- Outer wall of a garnet feeder: an open hopper above, a chamber at up to 0.4 MPa of air below.
- Heights from the ground; angles about the upright axis.
- Two spun cones are welded inside. Their rims are 584 outside, at heights 585 to 610 and 1200 to 1225. The chamber lies between them.
- Three legs, 50 square, stand against the outside at radius 295 and reach up to 800.
- A lid, 602 inside, rests on the top edge at 1280.
- Weld sockets, 30 outside: at 210°, height 1000, and 305°, height 850.
- Hand hole neck, 165 outside, at 80°, height 850.
- Two brackets for a control box are welded on at 850 and 1230.
- Outdoor air, spray and garnet dust; painted.
- 40 a year, no press tools.

The cones fix the inside at 584. With a 3 mm wall the outside is 590, which meets the legs and passes under the lid.

S235 sheet is rolled from one blank and welded along a single seam. At 0.4 MPa the hoop stress is 0.4 · 293.5/3 = 39 MPa. Thinner sheet would hold the air, but legs, brackets, sockets and neck are all welded to this wall, and 3 mm takes those welds without burning through.

The shell runs from 400 to 1280. That leaves the legs 400 of height to be welded along, and covers both cones' rims.

All openings are cut in the flat blank, before rolling. The sockets get 30.2 holes. The hand hole needs care: a round neck meets a curved wall, so the hole is wider round the shell than it is high, and its sides point at the axis, as a cut in flat sheet does after rolling. At the inner face it still clears the 165 neck by 0.2.

The part in FreeCAD (millimetres):

```python
"""Feeder shell, drawn from its lower edge, which lies 400 above the ground."""

import math
import FreeCAD as App
import Part
from FreeCAD import Vector

Z = Vector(0, 0, 1)
HATCH_D = 165
SOCKET_D = {20: 30, 32: 44}
SHELL_D = 590
SHELL_WALL = 3
SHELL_Z = (400, 1280)
SHELL_PORTS, SHELL_HATCH = [(210, 1000), (305, 850)], (80, 850)  # degrees, height


def sleeve(bore, d, z0, z1):
    outside = Part.makeCylinder(d / 2, z1 - z0, Vector(0, 0, z0))
    return outside.cut(Part.makeCylinder(bore / 2, z1 - z0, Vector(0, 0, z0)))


def radial(d, z, angle):
    """A spot on a cylinder, and the way outward there."""
    a = math.radians(angle)
    way = Vector(math.cos(a), math.sin(a), 0)
    return way * (d / 2) + Z * z, way


def ellipse(center, x, y):
    """An ellipse from its two half axes, given as vectors."""
    if x.Length >= y.Length:
        curve = Part.Ellipse(center + x, center + y, center)
    else:
        curve = Part.Ellipse(center + y, center - x, center)
    return Part.Wire([curve.toShape()])


HATCH_SPREAD = math.tan(math.asin((HATCH_D + 0.2) / (SHELL_D - 2 * SHELL_WALL)))  # the hand hole is cut in the flat, so its sides point at the axis

shell = sleeve(SHELL_D - 2 * SHELL_WALL, SHELL_D, 0, SHELL_Z[1] - SHELL_Z[0])
for angle, z in SHELL_PORTS:
    spot, way = radial(SHELL_D, z - SHELL_Z[0], angle)
    shell = shell.cut(Part.makeCylinder((SOCKET_D[20] + 0.2) / 2, 10, spot, way * -1))

sections = []
for d in (SHELL_D - 60, SHELL_D + 10):
    spot, way = radial(d, SHELL_HATCH[1] - SHELL_Z[0], SHELL_HATCH[0])
    sections.append(ellipse(spot, Z * (HATCH_D / 2 + 0.1), way.cross(Z) * (HATCH_SPREAD * d / 2)))
shell = shell.cut(Part.makeLoft(sections, True, True))

result = shell
Part.show(result)
```
